Above the left eye of a toy robot sits a heavy, slanting brow that a child pushes on, 50,000 a year. Measure from the middle of the head plate's front face, x to the robot's left, y up, z forward. The plate is 6.5 mm thick and offers one free hole at (13, 11.8), with a 7.6 mm bore between mouths 8.6 mm wide and 2 mm deep. The face, fitted afterward, fills the area inside x = 13.3 and below y = 7.1 next to the brow. Round the hole it leaves a hollow 7.9 mm wide and 4.15 mm high underneath. The eye's mount reaches up to y = 6.4 at x = 26. The brow must not turn, has to go in with under 15 N and has to resist a 15 N tug.

One round hole can't stop a piece from turning, so the face does it: the brow's straight inner and lower edges lie 0.1 mm from the face's notch.

The hole sits partly under the face. The peg therefore stands on a low round foot, 7.6 mm across and 4 mm high, which fits the hollow with 0.15 mm to spare. Once the face is on, it also keeps the foot from lifting.

The body is a wedge about 18 mm long. It is 12 mm high beside the face and falls toward the outside, which gives the slant. Its lower edge at y = 7.2 clears the eye's mount.

It is moulded in ABS as a shell with 1.2 mm walls, except for about 3.4 mm on the inner side, which carries the peg. The foot behind the peg is cored, which limits sinking there. The split peg has a 7.4 mm shank and 0.3 mm barbs. I estimate 8 N to push it in and at least 20 N to pull it out, to be tested.

The part in CadQuery (millimetres):

```python
"""Left brow."""

from math import hypot, radians, tan
import cadquery as cq

PITCH = 13
THICK = PITCH / 2
BORE = 7.6
MOUTH_DEPTH = 2
LAND = THICK - MOUTH_DEPTH  # from a face to the far end of its bore, where barbs catch
PEG, PEG_TIP, ARM_W, BARB_H, BARB_PLAY, CREST, SPLIT_R = 7.4, 7.2, 4.4, 0.3, 0.1, 0.25, 0.6
PEG_RAMP = 55
PEG_SPLIT = (4.7, 5.2)
OVAL_CORNER_Y = 11.8
RIVET_R = 2.2
RIVET_H = 0.7
BROW_X, BROW_END, BROW_Y, BROW_H = 13.4, 31.8, 7.2, 12.1
BROW_PEG, BROW_FOOT = (PITCH, OVAL_CORNER_Y), 4
BROW_SLOPE = (0.21, 0.04, 1)  # normal of the upper face
CASE_DRAFT = 0.6


def turned(profile):
    """A solid of revolution about Z, from (r, z) corners."""
    return cq.Workplane("XZ").polyline(profile).close().revolve(360, (0, 0, 0), (0, 1, 0))


def barbed_peg(start, height, ramp):
    """A peg along +Z from a face at z = 0. Its barb lies behind the layer's bore, toward +y and -y.
    A barb is the shank's circle moved out by its height, so that its flanks pass the bore as soon as its crown does."""
    r = PEG / 2
    slope, end = tan(radians(ramp)), THICK - 0.1
    foot, crest, nose = start - 0.1 / slope, start + height / slope, PEG_TIP / 2 - height
    barb = turned([(0, foot), (r - height - 0.1, foot), (r, crest), (r, crest + CREST), (nose, end), (0, end)])
    shank = turned([(0, -0.4), (r, -0.4), (r, crest + CREST / 2), (0, crest + CREST / 2)])
    return barb.translate((0, height, 0)).union(barb.translate((0, -height, 0))).union(shank)


def peg_blank():
    """A moulded-on ABS peg before its slot; two flats blunt its arms' edges.
    Each arm gives 0.2 mm with 5.5 N, at 1.4% strain; the peg goes in with 8 N and comes out with 20 to 35 N."""
    flats = cq.Workplane("XY", origin=(0, 0, -1)).rect(ARM_W, 2 * PEG).extrude(THICK + 1)
    return barbed_peg(LAND + BARB_PLAY, BARB_H, PEG_RAMP).intersect(flats)


def peg_blade():
    """The slot in a peg that stands below z = 0."""
    inner, outer = (w / 2 for w in PEG_SPLIT)
    return (
        cq.Workplane("YZ")
        .polyline([(-outer, -THICK), (outer, -THICK), (inner, 0), (-inner, 0)])
        .close()
        .extrude(PEG, both=True)
        .edges("|X")
        .edges(">Z")
        .fillet(SPLIT_R)
    )


def trim_peg():
    """A split peg below z = 0 with its barbs toward +y and -y."""
    return peg_blank().rotate((0, 0, 0), (0, 1, 0), 180).cut(peg_blade())


def peg_core(top):
    """Hollows the boss behind a trim peg."""
    r = PEG_SPLIT[0] / 2 - SPLIT_R
    return turned([(0, 0), (r, 0), (r - 0.012 * top, top), (0, top)])


def rivet(x, y):
    """A round head moulded on the brow's upper face."""
    nx, ny, nz = BROW_SLOPE
    z = BROW_H - (nx * (x - BROW_X) + ny * (y - BROW_Y)) / nz
    face = cq.Plane(origin=(x, y, z), normal=BROW_SLOPE)
    return cq.Workplane(face).workplane(offset=RIVET_H - RIVET_R).sphere(RIVET_R)


def brow_foot():
    return turned([(0, 0), (BORE / 2, 0), (BORE / 2 - 0.06, BROW_FOOT), (0, BROW_FOOT)])


def brow_sections(wall):
    """The brow's outlines at its foot and above its top, set in by wall."""
    sections = []
    for z, draw, fall in ((0, 0, 0), (BROW_H + 1, 0.4, 2)):
        left, right, front = BROW_X + draw, BROW_END - fall, BROW_Y + draw
        low, high = 13.8 - fall, 21.6 - fall
        slope = (high - low) / (right - left)
        drop = wall * hypot(1, slope)  # the slanted side's inset, measured along y
        corners = [
            (left + wall, front + wall, z),
            (right - wall, front + wall, z),
            (right - wall, low + slope * wall - drop, z),
            (left + wall, high - slope * wall - drop, z),
        ]
        face = cq.Face.makeFromWires(cq.Wire.makePolygon(corners, close=True))
        sections.append(face.fillet2D(2.2 - wall, face.Vertices()).outerWire())
    return sections


def ruled_solid(lower, upper):
    """A solid between two outlines, with one ruled face for each pair of edges."""
    sides = [cq.Face.makeRuledSurface(a, b) for a, b in zip(lower.Edges(), upper.Edges())]
    ends = [cq.Face.makeFromWires(lower), cq.Face.makeFromWires(upper)]
    return cq.Solid.makeSolid(cq.Shell.makeShell(sides + ends))


def brow_body(wedge, wall):
    """A wedge whose upper face falls toward the front."""
    upper = cq.Plane(origin=(BROW_X, BROW_Y, BROW_H), normal=BROW_SLOPE)
    above = cq.Workplane(upper).workplane(offset=-wall).rect(100, 100).extrude(BROW_H)
    return cq.Workplane(obj=wedge).cut(above)


blank = brow_body(cq.Solid.makeLoft(brow_sections(0), True), 0).faces(">Z").edges().fillet(1.2)
room = brow_body(ruled_solid(*brow_sections(1.2)), 1.2).cut(
    cq.Workplane("XY").rect(2 * BROW_PEG[0] + BORE, 4 * PITCH).extrude(BROW_H, taper=-CASE_DRAFT)
)
peg_spot = (*BROW_PEG, 0)
brow = (
    blank.union(rivet(27.2, 10.5))
    .cut(room)
    .union(brow_foot().translate(peg_spot))  # its foot reaches under the face
    .union(trim_peg().translate(peg_spot))
    .cut(peg_core(BROW_FOOT - 1.2).translate(peg_spot))
)

result = brow
```
